Cooling air, 5 l/s, has to pass from a fan through a converter's fins and leave downward. Take as datum the centre of the deck's underside; the deck is 1.5 mm thick and ends at y = 64. The fins stand from z = 19 to 47, 60.5 mm wide and 98 mm long, on a base 117 mm long. The converter under the base is 61 mm wide; its potted end reaches y = 66.5, and four leads run on from it. The fan blows along +y through a wall whose inner face is at y = -72, with a 57 mm bore centred at z = 34 and M4 screws on a 50 mm square; M3 screws also come up through the deck at (±35, 44). Another deck lies at z = 51.5, open within 34 mm of the centreline beyond y = -55, and the housing's wall is at y = 105. The air warms by about 22 K. Ten pieces a year.

Air takes the easy way round the fins unless it is boxed in, so this is a closed duct. It changes from round to rectangular and then turns down: a shape for powder-printed nylon at ten a year, which also stands the warm air.

A funnel leads from the fan's bore to a tunnel 62 mm wide. Its walls measure 2 mm across the duct, but its steep top and bottom are only 1.2 mm thick, like the tunnel's walls. The tunnel clears the fins by 0.5 mm on top and 0.75 mm at each side, so little air slips past. Its 1.2 mm walls reach 2 mm below the top of the fins' base and overlap it as a skirt.

Beyond the fins the tunnel runs on to y = 98 and turns down on a 26 mm radius. Past the converter's end this leaves an outlet of 31.5 × 62 mm, or 1950 mm². Even with the leads across it, that is larger than the free area between the fins, 1340 mm².

Four 10 mm bosses and two feet take threaded inserts, as nylon threads would wear when the fan is changed. The inserts are 5 and 4 mm wide and are pressed in hot. Holes of the same width would not grip them, so the holes are 0.4 mm narrower, 4.6 and 3.6 mm.

The part in FreeCAD (millimetres):

```python
"""Shroud. The origin is the centre of the deck's underside: a funnel from the fan, a tunnel over the fins, and a hood that opens downward."""

import math

import FreeCAD as App
import Part
from FreeCAD import Vector

INSERT_M3, INSERT_M4 = (3, 4, 4), (4, 5, 6)  # heat-set inserts: thread, outside, length
INSERT_GRIP = 0.4  # their holes are narrower by this, so that the melted nylon grips them
THIN = 1.52
PLATE = 1.9
ARM = 20
ARM_Z = 252
ARM_TOP = ARM_Z + ARM
LOWER_POST_H = 30
POWER_Z = ARM_TOP + PLATE + LOWER_POST_H
POWER_TOP = POWER_Z + THIN
FLANGE_FROM = 70
FLANGE_BEND_R = 2
BRICK = (61, 117, 13)
PAD_T = 0.5
SINK_BASE = 4
FIN_H = 28
SINK_Z = POWER_TOP + BRICK[2] + PAD_T
FAN_S = 60
FAN_P = 50
FAN_BORE = 57
FAN_H = 34  # its axis above the deck's underside, in the middle of the fins
FAN_Y = -(FLANGE_FROM + FLANGE_BEND_R + THIN)
SHROUD_WALL, SHROUD_PLAY, SHROUD_SKIRT, SHROUD_TO, SHROUD_TURN_R, FUNNEL_WALL = 1.2, 0.5, 2, 98, 26, 2
SHROUD_W = BRICK[0] + 2 * SHROUD_PLAY
SHROUD_BOSS_D, SHROUD_BOSS_L, SHROUD_FOOT, SHROUD_FOOT_Y = 10, 8, 8, 44
SHROUD_FEET = [(i * (SHROUD_W + SHROUD_FOOT) / 2, SHROUD_FOOT_Y) for i in (1, -1)]
Y = Vector(0, 1, 0)


def grid(x, y):
    return [(i * x / 2, j * y / 2) for i in (1, -1) for j in (1, -1)]


def rounded_rectangle(width, height, radius, y, z):
    """A wire across the y axis, centred on x = 0 and the given z."""
    corners = []
    for i, (sx, sz) in enumerate(((1, 1), (-1, 1), (-1, -1), (1, -1))):
        centre = Vector(sx * (width / 2 - radius), y, z + sz * (height / 2 - radius))
        angles = [math.radians(90 * i + a) for a in (0, 45, 90)]
        corners.append([centre + Vector(radius * math.cos(a), 0, radius * math.sin(a)) for a in angles])
    edges = []
    for i, corner in enumerate(corners):
        edges.append(Part.Arc(*corner).toShape())
        edges.append(Part.LineSegment(corner[2], corners[(i + 1) % 4][0]).toShape())
    return Part.Wire(edges)


floor = SINK_Z - POWER_Z + SINK_BASE
high, face, throat = FIN_H + SHROUD_PLAY, FAN_Y + THIN, -BRICK[1] / 2 - SHROUD_PLAY


def funnel_body(wall):
    return Part.makeLoft([
        rounded_rectangle(FAN_BORE + 2 * wall, FAN_BORE + 2 * wall, FAN_BORE / 2 + wall - 1,
                          face + FUNNEL_WALL, FAN_H),
        rounded_rectangle(SHROUD_W + 2 * wall, high + 2 * wall, 1 + wall, throat, floor + high / 2),
    ], True, True)


def tunnel_body(wall):
    x = -SHROUD_W / 2 - wall
    end, bottom, top = SHROUD_TO + wall, floor - SHROUD_SKIRT, floor + high + wall
    r = SHROUD_TURN_R + wall
    k = r * (1 - math.sqrt(0.5))
    turn_low, turn_high = Vector(x, end, top - r), Vector(x, end - r, top)
    side = Part.Wire([
        Part.makePolygon([turn_high, Vector(x, throat, top), Vector(x, throat, bottom),
                          Vector(x, end, bottom), turn_low]).Edges[i] for i in range(4)
    ] + [Part.Arc(turn_low, Vector(x, end - k, top - k), turn_high).toShape()])
    return Part.Face(side).extrude(Vector(SHROUD_W + 2 * wall, 0, 0))


funnel = funnel_body(FUNNEL_WALL).cut(funnel_body(0))
tunnel = tunnel_body(SHROUD_WALL).cut(tunnel_body(0))

# the bosses round the flange's corners
s, p = FAN_S / 2, FAN_P / 2
outline = [(s, -p), (s, p), (p, s), (-p, s), (-s, p), (-s, -p), (-p, -s), (p, -s), (s, -p)]
flange = Part.Face(Part.makePolygon([Vector(x, face, FAN_H + z) for x, z in outline])).extrude(Y * FUNNEL_WALL)
bore = rounded_rectangle(FAN_BORE, FAN_BORE, FAN_BORE / 2 - 1, face, FAN_H)
flange = flange.cut(Part.Face(bore).extrude(Y * FUNNEL_WALL))

bosses, holes = [], []
for x, z in grid(FAN_P, FAN_P):
    base = Vector(x, face, FAN_H + z)
    # turned to keep the seam off the flange's sides
    bosses.append(Part.makeCylinder(SHROUD_BOSS_D / 2, SHROUD_BOSS_L, base, Y).rotated(base, Y, 45))
    holes.append(Part.makeCylinder((INSERT_M4[1] - INSERT_GRIP) / 2, SHROUD_BOSS_L, base, Y))

feet = []
for x, y in SHROUD_FEET:
    feet.append(Part.makeBox(SHROUD_FOOT, SHROUD_FOOT, floor + SHROUD_FOOT - THIN,
                             Vector(x - SHROUD_FOOT / 2, y - SHROUD_FOOT / 2, THIN)))
    holes.append(Part.makeCylinder((INSERT_M3[1] - INSERT_GRIP) / 2, INSERT_M3[2] + 2, Vector(x, y, THIN)))

shroud = tunnel.fuse(funnel).fuse(flange).fuse(bosses).fuse(feet).removeSplitter()
result = shroud.cut(holes)
Part.show(result)
```
